The rear end of an indexing fixture's collet closer is shut by this ring, which stops three things: a clamping sleeve, the draw tube and the adjusting nut's clicks. In mm behind the body's front face, it screws into an M48 x 1 thread in a 51.96 cage that ends at 123.5; there it meets the sleeve, 55 inside, with up to 860 N; a 41.2 coil spring bears on it at 124.5, where it must let a 34.9 tube through and catch the tube's 36.5 shoulder. The nut's face, at 127.3, comes 0.87 nearer when the collet opens, and its sprung 5 mm ball runs on a 27 radius, where one click should be about 0.035 mm of a 1.27 mm pitch; the balls inside need oil from behind, hand tools must undo the ring, and 1,000 are needed yearly.

A pitch of 1.27 mm in steps of 0.035 asks for 36 clicks, so the ring has 36 holes on the 27 mm radius. At 3.2 mm they let the 5 mm ball sink in without passing, and leave 1.5 mm between holes. They go right through and open partly beyond the cage's edge, into the sleeve's bore, so oil from behind reaches the balls. A pin spanner fits them too.

The flange is 60 mm across, enough to overlap the sleeve's 55 mm bore. It is 2.5 mm thick, which leaves 1.3 mm to the nut, and 0.4 mm when the collet is open.

The threaded part is hollowed to 43 mm, because the coil spring swells as it is compressed. The bore behind it is 35.5 mm: the tube passes and its shoulder does not. A relief behind the thread lets the flange seat fully on the cage.

The loads are modest, so it is turned in C45, drilled and blackened.

CAD program (FreeCAD, mm):

```python
"""Stop ring."""

import FreeCAD as App
import Part
from FreeCAD import Vector

TUBE_BORE_D = 35.5
CAGE_REAR = 123.5
STOP_RING_D = 60
STOP_RING_T = 2.5
STOP_THREAD_D = 48
STOP_SPIGOT = 7
SPRING_ROOM_D = 43
SPRING_SEAT = 124.5
CLICKS = 36
CLICK_R = 27
CLICK_HOLE_D = 3.2


def section(*corners):
    """The half section of a turned piece, from (diameter, station) corners."""
    points = [Vector(d / 2, 0, z) for d, z in corners]
    return Part.Face(Part.makePolygon(points + points[:1]))


rear, front, root = CAGE_REAR + STOP_RING_T, CAGE_REAR - STOP_SPIGOT, STOP_THREAD_D - 1.6
profile = section((SPRING_ROOM_D, front), (root, front), (STOP_THREAD_D, front + 0.8), (STOP_THREAD_D, CAGE_REAR - 2), (root, CAGE_REAR - 2), (root, CAGE_REAR), (STOP_RING_D, CAGE_REAR),
                  (STOP_RING_D, rear - 0.5), (STOP_RING_D - 1, rear), (TUBE_BORE_D, rear), (TUBE_BORE_D, SPRING_SEAT), (SPRING_ROOM_D, SPRING_SEAT))
ring = profile.revolve(Vector(0, 0, 0), Vector(0, 0, 1), 360)

hole = Part.makeCylinder(CLICK_HOLE_D / 2, STOP_RING_T, Vector(CLICK_R, 0, CAGE_REAR))
holes = [hole.rotated(Vector(0, 0, 0), Vector(0, 0, 1), i * 360 / CLICKS) for i in range(CLICKS)]

result = ring.cut(Part.makeCompound(holes))
Part.show(result)
```
